In a toy's three-stage gearbox, this is the double gear after the motor. It runs free on a fixed 2 mm steel pin, between two stops 5.3 mm apart. Heights below are from the inner stop.

A brass pinion drives it: 10 teeth, module 0.5, 20°, profile shift +0.2, 11.5 mm away, from 2.35 to 6.35 mm high. It drives a nylon wheel of 40 teeth, shift -0.2, 12.5 mm away, from 0.55 to 2.55 mm high. The ratios are 3.6 and 4 to 1. Above that nylon wheel, on the same centre, stands a fixed post 4.6 mm across.

It turns at about 2,800 rpm, both ways, and a clutch further on limits its torque to about 5 mN m. Grease is applied once, for life. Make it for 200,000 a year.

Ratios and centre distances settle the teeth: 36 on the wheel, 10 on the pinion. The small one is shifted +0.2 against undercut and the large one -0.2, so both meshes keep their standard centres.

Both are moulded as one piece, so no joint has to carry the torque. Acetal slides well on the steel pin, and its teeth meet brass on one side and nylon on the other, never acetal. At 5 mN m a pinion tooth carries 5/2.5 = 2 N.

The pinion is 3 mm long and overlaps its 2 mm mate at both ends. The wheel is 2 mm thick and 18.8 mm across, which clears the fixed post by 0.8 mm. Together they make 5 mm, leaving 0.3 mm of end play. The bore is 2.2 mm, 0.2 over the pin.

The model, in build123d:

```python
"""First gear."""

import math
from build123d import *

PLAY = 0.2  # on the diameter of a running fit
MODULE, PRESSURE_ANGLE, BACKLASH, PINION_SHIFT = 0.5, 20, 0.12, 0.2
PINION = 10
FIRST = 36
SHAFT_D = 2
PINION_TIP_D = 6.1
FIRST_X = (9.2, 12.2, 14.2)


def upright(face, z0, z1):
    return Solid.extrude(face.translate((0, 0, z0)), (0, 0, z1 - z0))


def teeth(count, shift=0.0):
    """An involute spur gear's outline, with a tooth on +x."""
    alpha, pitch = math.radians(PRESSURE_ANGLE), MODULE * count / 2
    base, root = pitch * math.cos(alpha), pitch - MODULE * (1.25 - shift)
    tip = PINION_TIP_D / 2 if count == PINION else pitch + MODULE * (1 + shift)
    involute = lambda r: math.tan(a := math.acos(min(base / r, 1))) - a
    half = lambda r: (math.pi / 2 + 2 * shift * math.tan(alpha) - BACKLASH / MODULE / 2) / count + involute(pitch) - involute(r)
    spot = lambda k, way, r: Vector(r, 0).rotate(Axis.Z, 360 * k / count + way * math.degrees(half(r)))
    low, edges = max(base, root) if base > root + 0.1 else root, []
    for k in range(count):
        for way in (-1, 1):
            edges.append(Edge.make_three_point_arc(*(spot(k, way, r) for r in (low, (low + tip) / 2, tip))))
            if low > root:
                edges.append(Edge.make_line(spot(k, way, root), spot(k, way, low)))
        edges += [Edge.make_line(spot(k, -1, tip), spot(k, 1, tip)), Edge.make_line(spot(k, 1, root), spot(k + 1, -1, root))]
    return Face(Wire(edges))


def led_in(d, z0, z1, lead=0.3):
    """A bore along z with a lead-in at each end."""
    corners = [(0, z0), (d / 2 + lead, z0), (d / 2, z0 + lead), (d / 2, z1 - lead), (d / 2 + lead, z1), (0, z1)]
    return Solid.revolve(Face(Wire.make_polygon([(r, 0, z) for r, z in corners])), 360, Axis.Z)


def from_inner(faces):
    return [x - faces[0] for x in faces]


count = FIRST
faces = FIRST_X

_, step, top = from_inner(faces)
with BuildPart() as gear:
    add(upright(teeth(PINION, PINION_SHIFT), 0, step))
    add(upright(teeth(count, -PINION_SHIFT), step, top))
    add(led_in(SHAFT_D + PLAY, 0, top, 0.1), mode=Mode.SUBTRACT)

result = gear.part
```
